- Frame of a rotary stage. 400 a year, indoors; at most 2.5 kg.
- Millimetres from the table axis at bench level; x right, y back.
- Bench: M6 on a 150 square, driven from above, outside a 200 ring at z=48.5.
- That ring turns with the table and has a scale on its rim, read against an index line on the frame's back face at x=0.
- Bearing: 135 x 12 outer ring from z=6.5, clamped by twelve M4 on a 145 circle. A 126 ring turns beneath.
- Worm wheel: 182 across, z=25 to 35.
- Worm housing: x=±64, in front of y=-83; M6 at x=±53, 4 mm dowels at x=±30, all z=12. Coupling continues left.
- Gib behind it: z=3 to 21, 8 thick at its x=78 end, slides ±5 on M4 screws from the right (y=-87, z=7.5 and 16.5).
- Home switch: M2 at (-96, -3, 42.5). M6 grease nipple at right.
- Motor plate on x=-99: M6 at y/z -45/41 and -60/41; 4 mm dowels at -69/32 and -41/4.5.
- Load: 540 N down, 20 N m twisting.

The mass limit rules out steel: this shape weighs 1.9 kg in aluminium and 1.9 x 7.85 / 2.7 = 5.5 kg in steel. So it is milled from 6061-T6 plate, turned at the bearing seat and anodised with the fits masked.

- **Bearing seat:** 135.03 mm across and 11.8 mm deep. The 12 mm bearing stands 0.2 mm proud, so its clamp ring squeezes it. Seat and ledge are turned in one cut.
- **Ledge:** its 128 mm bore leaves 1 mm round the turning ring. 
- **Gear room:** 185 mm across, 1.5 mm clear of the wheel. It breaks through the front face at y=-83, which opens an 82 mm wide window to the worm.
- **Bench screws:** their 11 mm counterbores reach in to 100.6 mm from the axis, 0.6 mm outside the ring.
- **Front right corner:** it runs forward to y=-110 to hold the gib's screws. A 9 mm pocket there gives the gib's thick end room to slide.

The part in CadQuery (millimetres):

```python
"""Base."""

from math import radians, tan
import cadquery as cq

PITCH = {2: 0.4, 4: 0.7, 6: 1.0}
CLEAR = {4: 4.5, 6: 6.6}
CBORE = {4: 8, 6: 11}
POINT = 140  # carbide drills
EDGE = 0.5
WORM_Z = 30
MAIN_OD = 135
MAIN_H = 12
MAIN_Z = 6.5
OUTER_SHOULDER = 128
MAIN_SEAT = MAIN_OD + 0.03
NIP = 0.2  # the bearing stands proud of its seats by more than its width varies, so that the rings squeeze it
OUTER_PCD = 145
CLAMP_SCREWS, CLAMP_TAP = 12, 11
BASE_X, BASE_BACK, BASE_FRONT, BASE_H, BASE_R = 99, 99, -110, 48, 8
NOTCH_X, NOTCH_Y = 64.6, -83
MOUNT_SQUARE = 150  # M6 on a 25 mm breadboard grid
MOUNT_FLOOR = 20
GEAR_ROOM, ROOM_Z = 185, MAIN_Z + MAIN_H - NIP
M6_TAP = 13
NIPPLE_AT = (BASE_X, 0, WORM_Z)  # greases the teeth as they pass
BOLT_SINK = 5
TICK_LONG = 4.5
TICK_D = 1
TICK_DEPTH = 0.2
SIDE_X = 53
SIDE_Z = 12
DOWEL_X = 30
DOWEL_D = 4
DOWEL_HOLE = 9.5
DOWEL_GRIP = 0.02
GIB_H = 18
GIB_END = 78
GIB_TRAVEL = 5
GIB_ROOF, GIB_POCKET_W, GIB_Y = SIDE_Z + GIB_H / 2 + 0.5, 9, NOTCH_Y - 4
DRAW_Z = SIDE_Z - 4.5
PUSH_Z = SIDE_Z + 4.5
PLATE_SCREWS = [(-45, 41), (-60, 41)]
PLATE_DOWELS = [(-69, 32), (-41, 4.5)]
PLATE_DOWEL_HOLE = 7.5
SWITCH_Y = -3
SWITCH_Z = BASE_H - 5.5
SWITCH_SCREW_X = -96
SWITCH_TAP = 6.5
SLOT_W = 5.2


def drilled(d, depth):
    """A drilled hole with its point, below z = 0."""
    return (
        cq.Workplane("XZ")
        .polyline([(0, 0), (d / 2, 0), (d / 2, -depth), (0, -depth - d / 2 / tan(radians(POINT / 2)))])
        .close()
        .revolve(360, (0, 0), (0, 1))
    )


def pilot_depth(m, depth):
    return depth + 2 * PITCH[m]


def tapped(m, depth):
    """A blind tapped hole with its pilot, below z = 0."""
    thread = cq.Workplane("XY").circle(m / 2).extrude(-depth)
    return drilled(m - PITCH[m], pilot_depth(m, depth)).union(thread)


def placed(tool, points):
    """A copy of the tool at each point of a workplane."""
    return points.eachpoint(lambda loc: tool.val().moved(loc), True)


BASE_OUTLINE = [(-BASE_X, BASE_BACK), (BASE_X, BASE_BACK), (BASE_X, BASE_FRONT),
                (NOTCH_X, BASE_FRONT), (NOTCH_X, NOTCH_Y), (-BASE_X, NOTCH_Y)]
INDEX_Y = BASE_BACK + TICK_D / 2 - TICK_DEPTH
GIB_STOP = GIB_END + GIB_TRAVEL

base = (
    cq.Workplane("XY")
    .polyline(BASE_OUTLINE)
    .close()
    .extrude(BASE_H)
    .edges("|Z and (<X or >X)")
    .fillet(BASE_R)
    .faces(">Z")
    .edges()
    .chamfer(EDGE)
)
for d, floor in ((GEAR_ROOM, ROOM_Z), (MAIN_SEAT, MAIN_Z), (OUTER_SHOULDER, 0)):
    base = base.cut(cq.Workplane("XY", origin=(0, 0, floor)).circle(d / 2).extrude(BASE_H))
base = (
    base.faces(">Z")
    .workplane(origin=(0, 0, BASE_H))
    .rarray(MOUNT_SQUARE, MOUNT_SQUARE, 2, 2)
    .cboreHole(CLEAR[6], CBORE[6], BASE_H - MOUNT_FLOOR)
)

clamp_bolts = cq.Workplane("XY", origin=(0, 0, ROOM_Z)).polarArray(
    OUTER_PCD / 2, 180 / CLAMP_SCREWS, 360, CLAMP_SCREWS
)
base = base.cut(placed(tapped(4, CLAMP_TAP), clamp_bolts))

front = cq.Workplane("XZ", origin=(0, NOTCH_Y, SIDE_Z))
side = cq.Workplane("ZY", origin=(-BASE_X, 0, 0))
m6 = tapped(6, M6_TAP)
base = base.cut(placed(m6, front.pushPoints([(-SIDE_X, 0), (SIDE_X, 0)])))
base = base.cut(placed(m6, side.pushPoints([(z, y) for y, z in PLATE_SCREWS])))
base = base.cut(
    placed(drilled(DOWEL_D - DOWEL_GRIP, DOWEL_HOLE), front.pushPoints([(-DOWEL_X, 0), (DOWEL_X, 0)]))
)
base = base.cut(
    placed(drilled(DOWEL_D - DOWEL_GRIP, PLATE_DOWEL_HOLE), side.pushPoints([(z, y) for y, z in PLATE_DOWELS]))
)

# room for the gib's thick end
base = base.cut(
    cq.Workplane("XY")
    .center((NOTCH_X + GIB_STOP) / 2, GIB_Y)
    .slot2D(GIB_STOP - NOTCH_X + GIB_POCKET_W, GIB_POCKET_W)
    .extrude(GIB_ROOF)
)
base = (
    base.faces(">X")
    .workplane(origin=(BASE_X, GIB_Y, DRAW_Z))
    .cboreHole(CLEAR[4], CBORE[4], BOLT_SINK, BASE_X - GIB_STOP)
)
for at, m in (((BASE_X, GIB_Y, PUSH_Z), 4), (NIPPLE_AT, 6)):
    base = base.faces(">X").workplane(origin=at).hole(m, BASE_X - GIB_STOP)

# seat of the home switch
switch_at = (SWITCH_SCREW_X, SWITCH_Y, SWITCH_Z)
base = base.cut(cq.Workplane("XY", origin=switch_at).box(12, SLOT_W, BASE_H, centered=(True, True, False)))
base = base.cut(tapped(2, SWITCH_TAP).translate(switch_at))

# index line
base = base.cut(cq.Workplane("XY", origin=(0, INDEX_Y, BASE_H)).circle(TICK_D / 2).extrude(-TICK_LONG))

result = base
```
